Design the lever that opens a pair of valves in a diesel engine, 900 times a minute, in hot oil mist. It swings on a fixed 24.95 mm shaft, in a 32 mm wide space between a collar and a stand, and oil reaches it through a 3 mm hole in the shaft's underside. Measured from the shaft's axis, a vertical pushrod stands 45 mm to one side and rises 8 mm. It pushes a ball of 5 mm radius, centred level with the shaft, on an M10 adjusting screw whose thread starts 8 mm above the ball's centre and takes a lock nut on top. On the other side, 75 mm out, lies the flat pad of the valve bridge, 12.5 mm below the axis with the valves shut; 0.5 mm of lash is wanted there. The worst load at that pad is 2.5 kN, as the exhaust valves open against gas. We need 960 a year.

Two arms of different width, a hub and a screw boss would mean much milling, so at 960 a year I cast the lever in wax, in C45, and machine only the working places.

The pushrod arm is 45.35 mm, not 45. Over the 10 degree swing the ball then strays 0.35 mm to each side of the pushrod instead of 0.7 mm to one.

The toe is a 12 mm radius, 9 mm wide, with its lowest line 12 mm below the axis, which leaves the 0.5 mm lash. Line contact there reaches about 910 MPa, so the toe is induction-hardened.

The long arm is 9 mm wide and deepens toward the hub, which keeps bending near 125 MPa. The short arm carries 2.5 x 75 / 45.35 = 4.1 kN. At 18 mm wide and 14 mm deep it sees about 120 MPa.

The hub is 31.6 mm long, for 0.4 mm of end float, and bored 25 mm. A 28 mm boss gives the screw 18 mm of thread.

The part in build123d (millimetres):

```python
"""Rocker."""

import math
from build123d import *

ROCKER_X = -75
MODULE = 4
GEAR_TEETH = 40
GEAR_PITCH_D = MODULE * GEAR_TEETH
CAM_ANGLE = 120
X, Y, Z = Vector(1, 0, 0), Vector(0, 1, 0), Vector(0, 0, 1)
ADD = Mode.ADD
CUT = Mode.SUBTRACT


def polar(r, angle, centre=(0, 0)):
    return (centre[0] + r * math.cos(math.radians(angle)), centre[1] + r * math.sin(math.radians(angle)))


def about(middle, size):
    return (middle - size / 2, middle + size / 2)


def facing(point, way):
    """A place whose z points along way."""
    return Location(Plane(origin=point, z_dir=way))


def route(points, radii, closed=False):
    """Straight lines through the points, each corner rounded to its radius."""
    points, corners = [Vector(p) for p in points], []
    for k, (p, r) in enumerate(zip(points, radii)):
        if not r or not closed and k in (0, len(points) - 1):
            corners.append((p, None, p))
            continue
        a, b = (points[k - 1] - p).normalized(), (points[(k + 1) % len(points)] - p).normalized()
        half = math.acos(a.dot(b)) / 2
        corners.append((p + a * (r / math.tan(half)), p + (a + b).normalized() * (r / math.sin(half) - r), p + b * (r / math.tan(half))))
    edges = []
    for k, (start, middle, end) in enumerate(corners):
        following = corners[(k + 1) % len(corners)][0]
        if middle is not None:
            edges.append(Edge.make_three_point_arc(start, middle, end))
        if (closed or k < len(corners) - 1) and (following - end).length > 1e-6:
            edges.append(Edge.make_line(end, following))
    return Wire(edges)


def outline(corners):
    """A sketch from corners (u, v) or (u, v, radius)."""
    if sum(a[0] * b[1] - b[0] * a[1] for a, b in zip(corners, [*corners[1:], corners[0]])) < 0:
        corners = corners[::-1]
    return Sketch([Face(route([c[:2] for c in corners], [c[2] if len(c) > 2 else 0 for c in corners], True))])


def oblong(us, vs, r=0):
    return outline([(us[0], vs[0], r), (us[1], vs[0], r), (us[1], vs[1], r), (us[0], vs[1], r)])


def disc(d, centre=(0, 0)):
    return Sketch([Pos(*centre) * Face(Wire.make_circle(d / 2))])


def prism(axis, sketches, span, mode=ADD):
    """Extrudes sketches over a span of "x" (drawn in y, z), "y" (drawn in x, z) or "z" (drawn in x, y); or over each of several spans."""
    plane, way = {"x": (Plane.YZ, X), "y": (Plane.XZ, Y), "z": (Plane.XY, Z)}[axis]
    spans = span if isinstance(span, list) else [span]
    faces = [f for s in (sketches if isinstance(sketches, list) else [sketches]) for f in s.faces()]
    extrude([Pos(way * min(s)) * (plane * f) for s in spans for f in faces], max(spans[0]) - min(spans[0]), dir=way, mode=mode)


def boss(places, way, d, length, mode=ADD):
    extrude([facing(p, way) * Face(Wire.make_circle(d / 2)) for p in (places if isinstance(places, list) else [places])], length, dir=way, mode=mode)


class Holes:
    """Like holes, sunk from the places along way: drilled, bored to a fit or a flat floor, or tapped with a pitch; lead is a chamfer at the mouth, at taper degrees to the axis."""

    def __init__(self, places, way, d, depth, bored=False, pitch=0, lead=0, taper=45):
        self.places = [Vector(p) for p in (places if isinstance(places, list) else [places])]
        self.way, self.d, self.depth, self.bored, self.pitch, self.lead = way.normalized(), d, depth, bored, pitch, lead
        self.slope = round(math.tan(math.radians(taper)), 6)


def sink(holes):
    add([Solid.make_cylinder(h.d / 2, h.depth, Plane(p, z_dir=h.way)) for h in holes for p in h.places], mode=CUT)
    if leads := [Solid.make_cone(h.d / 2 + h.lead, h.d / 2 - 1, (h.lead + 1) / h.slope, Plane(p, z_dir=h.way)) for h in holes if h.lead for p in h.places]:
        add(leads, mode=CUT)


def turned(profile, at=(0, 0, 0), way=Z, mode=ADD):
    """Revolves corners (radius, height) or (radius, height, corner radius) about the axis through at."""
    revolve(facing(at, way) * (Plane.XZ * outline(profile).face()), Axis(at, way), mode=mode)


def sleeve(outer, inner, span, at=(0, 0, 0), way=Z, mode=ADD):
    turned([(inner / 2, span[0]), (outer / 2, span[0]), (outer / 2, span[1]), (inner / 2, span[1])], at, way, mode)


PITCH = {4: 0.7, 5: 0.8, 6: 1, 8: 1.25, 10: 1.5, 12: 1.75, 16: 2, 20: 2.5}
CAM = polar(1.5 * GEAR_PITCH_D, CAM_ANGLE)
BALL_SWAY = 0.35
PUSH_ARM, VALVE_ARM = ROCKER_X - CAM[0] + BALL_SWAY, -ROCKER_X
ROCKER_W = 31.6
ROCKER_BORE = 25
ROCKER_HOLES = [Holes((0, ROCKER_W / 2, 0), -Y, ROCKER_BORE, ROCKER_W, bored=True), Holes((-PUSH_ARM, 0, 26), -Z, 10, 18, pitch=PITCH[10])]


def rocker_casting():
    with BuildPart() as rocker:
        prism("y", outline([(0, -12), (14, -12), (VALVE_ARM, -4), (VALVE_ARM, 8), (0, 19)]) + (disc(24, (VALVE_ARM, 0)) & oblong((0, 2 * VALVE_ARM), (-12, 8))), (-4.5, 4.5))
        prism("y", outline([(-PUSH_ARM, 10), (-28, 10, 4), (-14, -8), (0, -8), (0, 24), (-PUSH_ARM, 24)]), (-9, 9))
        prism("y", disc(40), about(0, ROCKER_W))
        boss((-PUSH_ARM, 0, 8), Z, 28, 18)
    return rocker.part


blank = rocker_casting()
holes = ROCKER_HOLES
rebates = ()
pockets = ()

with BuildPart() as piece:
    add(blank)
    for sketch, span in pockets:
        prism("y", sketch, span, CUT)
    for (inner, outer), span in rebates:
        sleeve(2 * outer, 2 * inner, span, way=Y, mode=CUT)
    sink(holes)

result = piece.part
```
